At the back of an autoclave's lid, a rubber bellows is screwed to a thin plastic cover. The cover alone gives each of the two screws too little to hold in, so it needs backing from inside.

- Cover: vacuum-formed ABS, 2.85 mm thick, with a 3.2 mm pilot hole.
- Screw: 4.2 × 9.5 mm tapping screw, driven from outside through 2 mm of rubber.
- An opening in the cover begins about 30 mm from the screw's axis.
- 15 mm is free behind the wall.
- The load is the rubber's pull each time the lid swings.
- 600 a year.

A formed sheet cannot carry bosses of its own, so the backing is a separate piece glued on. It is ABS like the cover, and one cement bonds both.

The screw reaches about 4.5 mm past the wall, but its tapered point takes up to 3.7 mm of that and hardly grips. With the cover's 2.85 mm, that leaves under 4 mm of full thread, or about two and a half turns in place of two, so the boss adds too little. The two screws here must be changed to 4.2 × 13 mm, which gives some 7 mm of full thread, or five turns. The boss is 8 mm long, so their tips end about level with its far end, with some 7 mm still free beyond.

It is 14 mm across with a 3.2 mm hole right through. That leaves over 5 mm of wall against splitting and about 146 mm² to glue, and it keeps clear of the opening.

Rod sawn to length and drilled needs no tool, which suits a part this small in these numbers.

CAD program (build123d, mm):

```python
"""Ear boss."""

from math import radians, sin, tan
from build123d import *

PILOT = 3.2
EAR_BOSS = (14, 8)


def rounded(points, closed=False):
    """A wire through (corner, radius) pairs."""
    runs = []
    for k, (b, r) in enumerate(points):
        if not r:
            runs.append([b])
            continue
        u, v = (points[k - 1][0] - b).normalized(), (points[(k + 1) % len(points)][0] - b).normalized()
        half = radians(u.get_angle(v)) / 2
        runs.append([b + u * r / tan(half), b + (u + v).normalized() * r * (1 / sin(half) - 1), b + v * r / tan(half)])
    edges = []
    for run, after in zip(runs, runs[1:] + runs[:closed]):
        edges += [Edge.make_three_point_arc(*run)] if len(run) > 1 else []
        edges.append(Edge.make_line(run[-1], after[0]))
    return Wire(edges)


def outline(points):
    """A face inside corners (x, y) or (x, y, radius)."""
    face = Face(rounded([(Vector(p[:2]), sum(p[2:])) for p in points], True))
    return face if face.normal_at().Z > 0 else outline(points[::-1])


def turned(points):
    with BuildPart() as p:
        with BuildSketch(Plane.XZ):
            add(outline(points))
        revolve()
    return p.part


def make_ring(inside, outside, high):
    return turned([(inside / 2, 0), (outside / 2, 0), (outside / 2, high), (inside / 2, high)])


result = make_ring(PILOT, *EAR_BOSS)
```
